Steering on a hand-set cart turns about an upright 15 mm pin, and this plate is the fork's upper hold on it. All distances are from the pin's axis. A fixed M8 lock stud stands 55 mm behind, and a fixed index mark 72 mm behind. The setting must be readable in 5° steps and stop at 30° each way. Ahead, a 25 mm wide tube runs forward from 30 mm along the plate's underside, and a battery tray 160 mm deep, centred 173 mm ahead, lies on top with 13.5 kg. The lock must hold 7 N m. When the front is lifted, the pin pulls the plate with 450 N in its own plane. One is made each year, for outdoor use.

One flat plate can be lug, lock, stop, scale and tray support. Cut by laser from 6 mm steel, the extra features cost almost nothing.

Behind the pin, a 9 mm wide arc at 55 mm radius runs round the M8 stud. Its length allows for the 1 mm of play, so the stud meets the ends at exactly 30°. The rim is at 69 mm, 3 mm short of the index mark, and has thirteen notches at 5°, the middle one larger. Between arc and rim 9.5 mm of metal remain, or 7 mm at the deepest notch.

Ahead, a tongue 40 mm wide reaches 253 mm out, to the far edge of the tray's main area. It is wider than the tube beneath, which leaves a ledge for the welds on both sides. The 450 N pull puts only 2 MPa in it.

The pin's hole is drilled and reamed to 15 mm after the fork is welded, so that it lines up with the lower one.

The part in OpenSCAD (millimetres):

```openscad
// Quadrant.
$fn = 96;

PLATE_T = 6;
HEAD_Y = -1722;
BORE = 15;
LOCK_R = 55;
STEER = 30;
QUADRANT_R = 69;
TICK_STEP = 5;
BATTERY_Y = -1895;
TRAY_DEEP = 160;
CLEAR_8 = 9;
eps = 0.01;

function arc(r, from, to, steps = 90) =
    [for (i = [0:steps]) let (a = from + (to - from) * i / steps) r * [cos(a), sin(a)]];

// Rounds every corner, inner and outer.
module fillet(r) {
    offset(r = r) offset(delta = -r)
        offset(r = -r) offset(delta = r)
            children();
}

module slot_arc(r, from, to, width) {
    polygon(concat(arc(r + width / 2, from, to), arc(r - width / 2, to, from)));
    for (a = [from, to])
        rotate(a) translate([r, 0]) circle(d = width);
}

// The fork's upper lug: the lock's stud stands in its arc, whose ends stop the steering,
// its rim is notched as a scale, and its tongue carries the battery tray.
module quadrant_flat() {
    tongue = 20;
    reach = BATTERY_Y - HEAD_Y - TRAY_DEEP / 2;
    slot = CLEAR_8;
    sweep_to = STEER - (slot - 8) / 2 / LOCK_R * 180 / PI;

    difference() {
        fillet(8)
            polygon(concat(
                arc(QUADRANT_R, 45, 135),
                [[-tongue, -20], [-tongue, reach], [tongue, reach], [tongue, -20]]
            ));
        slot_arc(LOCK_R, 90 - sweep_to, 90 + sweep_to, slot);
        for (angle = [-STEER:TICK_STEP:STEER])
            rotate(90 + angle) translate([QUADRANT_R, 0])
                circle(r = angle == 0 ? 2.5 : 1.5, $fn = 4);
    }
}

difference() {
    linear_extrude(PLATE_T) quadrant_flat();

    // kingpin hole
    translate([0, 0, -eps]) cylinder(d = BORE, h = PLATE_T + 2 * eps);
}
```
